A module of a pipe crawler rolls on a 4.97 mm spindle and must meet a dead stop 190 degrees from its middle position on either side, even with its motor stalled at 0.49 Nm. The stop has to fit between two end faces, measured here from the module's nylon neck: the neck carries two opposite dogs, 75 degrees wide and 1.8 mm high, between radii of 2.65 and 3.95 mm, and facing it at 4.2 mm is a fixed aluminium sleeve with one dog, 30 degrees wide and 1 mm high, between radii of 3 and 4 mm. Everything must pass through a gap 9 mm wide, and 20 are needed a year.

Two plain dogs can't allow more than a full circle, so a loose ring between the faces adds backlash.

Its single tooth is 30 degrees wide and meets the sleeve's dog after (360 - 30 - 30) / 2 = 150 degrees. Two wings of 25 degrees on the other face move (180 - 75 - 25) / 2 = 40 degrees between the neck's dogs. Together that is 190 degrees.

The ring's web is 1.2 mm thick, which leaves 0.1 mm to the dogs on each side. The ring is 8 mm across with a 5.1 mm bore, so it turns freely on the spindle.

At stall the tooth takes 490 / 3.5 = 140 N on 0.9 mm2, or 156 MPa, so the ring is steel. The nylon side gets two wings, 1.8 mm high, which share the load: about 75 N each on 2.2 mm2 is 34 MPa.

It is turned as a short tube, and the wings and tooth are then milled.

The part in FreeCAD (millimetres):

```python
"""Stop ring. The face toward the neck lies on z = 0; the tooth stands at -x."""

import math

import FreeCAD as App
import Part
from FreeCAD import Vector

SLEEVE_D = 8
STOP_RING_BORE = 5.1
STOP_RING_T = 1.2
STOP_TOOTH, STOP_TOOTH_H = 30, 1  # degrees and height of the ring's tooth and of the sleeve's dog
STOP_WING, STOP_WING_H = 25, 1.8  # of the ring's wings; the neck's dogs are as high


def polar(r, angle):
    a = math.radians(angle)
    return Vector(r * math.cos(a), r * math.sin(a), 0)


def dog_gap(width, pitch=360):
    """Corners of the fan that is cut away between a dog of that many degrees on +x and the next one."""
    return [Vector(), *[polar(0.75 * SLEEVE_D, width / 2 + k * (pitch - width) / 4) for k in range(5)]]


def fan(corners, rotation, z, height):
    """Prism on these corners, turned about the z axis, from z upward."""
    face = Part.Face(Part.makePolygon(corners + corners[:1]))
    prism = face.extrude(Vector(0, 0, height))
    prism.rotate(Vector(), Vector(0, 0, 1), rotation)
    prism.translate(Vector(0, 0, z))
    return prism


height = STOP_WING_H + STOP_RING_T + STOP_TOOTH_H
base = Vector(0, 0, -STOP_WING_H)
ring = Part.makeCylinder(SLEEVE_D / 2, height, base)
ring = ring.cut(Part.makeCylinder(STOP_RING_BORE / 2, height, base))
ring = ring.cut(fan(dog_gap(STOP_TOOTH), 180, STOP_RING_T, STOP_TOOTH_H))  # tooth
for wing in (90, -90):
    ring = ring.cut(fan(dog_gap(STOP_WING, 180), wing, -STOP_WING_H, STOP_WING_H))

result = ring.removeSplitter()
Part.show(result)
```
